Between the handles of a snow blower, under its control panel, a cross member must tie the two tubes together and carry a safety latch. The tubes are 25 mm thick, parallel and 440 mm apart between centres; M6 bolts pass through each, square to it and 46 mm apart. Measured along the tubes from the upper bolt, the latch's 12 mm rod turns in two saddles, 25 mm up and 165 mm either side of the middle. They sit against a face 14.5 mm ahead of the tubes' centre plane, each on two studs 32 mm apart. The latch's return spring hooks in 40 mm up, 189 mm to the right, seen from the front. Holding a lever down puts about 330 N on one end of the latch. It's sheltered but damp, and 10,000 are built yearly.

The latch's load arrives at one end of the rod, so it should reach the nearest handle by a short way. A shallow channel does this: its web carries the saddles, and each end folds back to lie flat against the inside of a tube, under both bolts. Two bolts per side also keep the handles from twisting against each other. Each saddle sits only 40 mm from its fold.

The sheet is 3 mm S355, stamped, folded and zinc plated. The web's rear face lies 14.5 mm ahead of the tubes' centre plane, where the saddles need it, and takes welded studs, so no bolt heads stand out in front.

In the middle, where only the tie between the handles is left to carry, the web narrows to a 33 mm strip. At the top it keeps two ears for the saddles. The right one has a 3 mm hole for the spring.

The part in FreeCAD (millimetres):

```python
"""Panel brace. y runs up the handle, z ahead of it.

y = 0 lies 800 mm below the upper bolts, z = 0 in the tubes' centre plane.
"""

from math import cos, radians

import FreeCAD as App
import Part
from FreeCAD import Vector

PLATE = 3
CLEAR_6 = 6.6
TUBE = 25
RAKE = 60
PANEL_BOLTS = (754, 800)
HANDLE_X = 220
LATCH_AT = 825
LATCH_SEAT = 14.5
LATCH_SADDLE_X = 165
LATCH_X = 193
LATCH_DROP = 5
LATCH_SPRING = 36
LATCH_HOOK = (LATCH_X - 4, LATCH_AT + LATCH_SPRING * cos(radians(RAKE + LATCH_DROP)))

x, z, low, high, top = HANDLE_X - TUBE / 2 - PLATE / 2, LATCH_SEAT + PLATE / 2, PANEL_BOLTS[0] - 12, PANEL_BOLTS[1] + 12, LATCH_AT + 26


def block(width, height, r):
    """A block standing on the flanges' ends, its two upper edges along y rounded."""
    box = Part.makeBox(width, top - low, height, Vector(-width / 2, low, -10))
    edges = [e for e in box.Edges if e.BoundBox.ZMin > 0 and e.BoundBox.XLength < 1]
    return box.makeFillet(r, edges)


def cutout(points, r):
    """A prism through the sheet, rounded at the last two of its four points."""
    corners = [Vector(px, py, 0) for px, py in points]
    prism = Part.Face(Part.makePolygon(corners + corners[:1])).extrude(Vector(0, 0, 2 * z))
    edges = [
        e for e in prism.Edges
        if e.BoundBox.ZLength > 1 and abs(e.CenterOfMass.y - corners[-1].y) < 0.01
    ]
    return prism.makeFillet(r, edges)


# The bent sheet
brace = block(2 * x + PLATE, z + PLATE / 2 + 10, 2 * PLATE).cut(
    block(2 * x - PLATE, z - PLATE / 2 + 10, PLATE)
)

# The cutouts in its lower and upper edges
lower_cutout = cutout(
    [(20 - x, low - 1), (x - 20, low - 1), (x - 70, high - 33), (70 - x, high - 33)], 20
)
upper_cutout = cutout(
    [(15 - LATCH_SADDLE_X, top + 1), (LATCH_SADDLE_X - 15, top + 1), (x - 75, high), (75 - x, high)], 12
)
brace = brace.cut(lower_cutout).cut(upper_cutout)

# Panel bolts through both flanges, and the latch spring's hole
for s in PANEL_BOLTS:
    brace = brace.cut(
        Part.makeCylinder(CLEAR_6 / 2, 2 * HANDLE_X, Vector(-HANDLE_X, s, 0), Vector(1, 0, 0))
    )
spring_hole = Part.makeCylinder(3 / 2, 2 * z, Vector(*LATCH_HOOK, 0))

result = brace.cut(spring_hole)
Part.show(result)
```
